Just inside the case of a wall-mounted car charger, each of two cables is clamped so that a tug doesn't reach its terminals. A plastic cradle in the case forms one half of the clamp. The other half is wanted here.

- Datum: the flat tops of two plastic bosses, 34 mm apart, each cored for a 3.5 mm screw.
- Cradle: midway between them, a rib with a round seat of 9.5 mm radius, whose floor lies 4.7 mm below the datum.
- Cable: 19 mm across, rubber jacket. Squeeze it by 1.5 mm, whatever the fitter's hand, and don't cut it.
- Load: a 200 N tug on the cable, and twist.
- The second clamp stands beside it, 57 mm from centre to centre. Midway between the two, a round boss for a cover screw rises past the datum, 10.6 mm across there; its axis lies 4 mm nearer the cables' entry than the clamps' screws.
- Fitted from the open front with a screwdriver.
- Inside a sealed outdoor case, -30 to 50 °C.
- 40,000 a year.

The squeeze is set by height, not by torque. The clamped cable measures 19 - 1.5 = 17.5 mm; the cradle takes 4.7 mm of that, so the saddle's hump is 12.8 mm high inside. Its feet then stop on the bosses. Whether 1.5 mm holds 200 N on this jacket is to be tested.

The saddle is stamped from 1.5 mm mild steel in a progressive die and zinc plated against damp. This steel takes the feet's inside bends of 1.5 mm, one thickness, without cracking.

- The hump is 19 mm wide inside, so the cable stays centred over its cradle.
- The strip is 12 mm wide to spread the pressure along the jacket, and its edges are tumbled so that they don't cut it.
- The feet have 4 mm holes for the 3.5 mm screws. Each hole's edge is 2.5 mm from the bend.
- At 44 mm overall, it leaves 13 mm to the next saddle, but only 28.5 - 22 - 5.3 = 1.2 mm to the boss between them, so the feet must not grow longer.

The model, in OpenSCAD:

```openscad
// Saddle.

$fn = 96;

CABLE_D = 19;
SHEET = 1.5;  // thickness
BEND_R = 1.5;
SADDLE_W = 12;
SADDLE_L = 44;
SADDLE_PITCH = 34;
SADDLE_H = 12.8;
SADDLE_R = 6;
SADDLE_HOLE = 4;

eps = 0.01;
x = CABLE_D / 2;
end = SADDLE_L / 2;

function reverse(points) = [for (i = [len(points) - 1 : -1 : 0]) points[i]];

// A quarter turn starts at angle a and goes on by turn.
function arc(centre, r, a, turn) =
    let (n = $fn / 4)
    [for (i = [0 : n]) centre + r * [cos(a + turn * i / n), sin(a + turn * i / n)]];

// Left half of the sheet's face, at height t in its thickness.
function half_face(t) = concat(
    [[-end, t]],
    arc([-x - BEND_R - SHEET, BEND_R + SHEET], BEND_R + SHEET - t, -90, 90),
    arc([-x + SADDLE_R, SADDLE_H - SADDLE_R], SADDLE_R + t, 180, -90)
);

function face(t) = concat(
    half_face(t),
    [for (p = reverse(half_face(t))) [-p[0], p[1]]]
);

// A strip of sheet, bent over the cable.
module bent(width) {
    rotate([90, 0, 0])
        linear_extrude(height = width, center = true)
            polygon(concat(face(0), reverse(face(SHEET))));
}

module saddle() {
    difference() {
        bent(SADDLE_W);
        for (side = [-1, 1])
            translate([side * SADDLE_PITCH / 2, 0, -eps])
                cylinder(h = SHEET + 2 * eps, r = SADDLE_HOLE / 2);
    }
}

saddle();
```
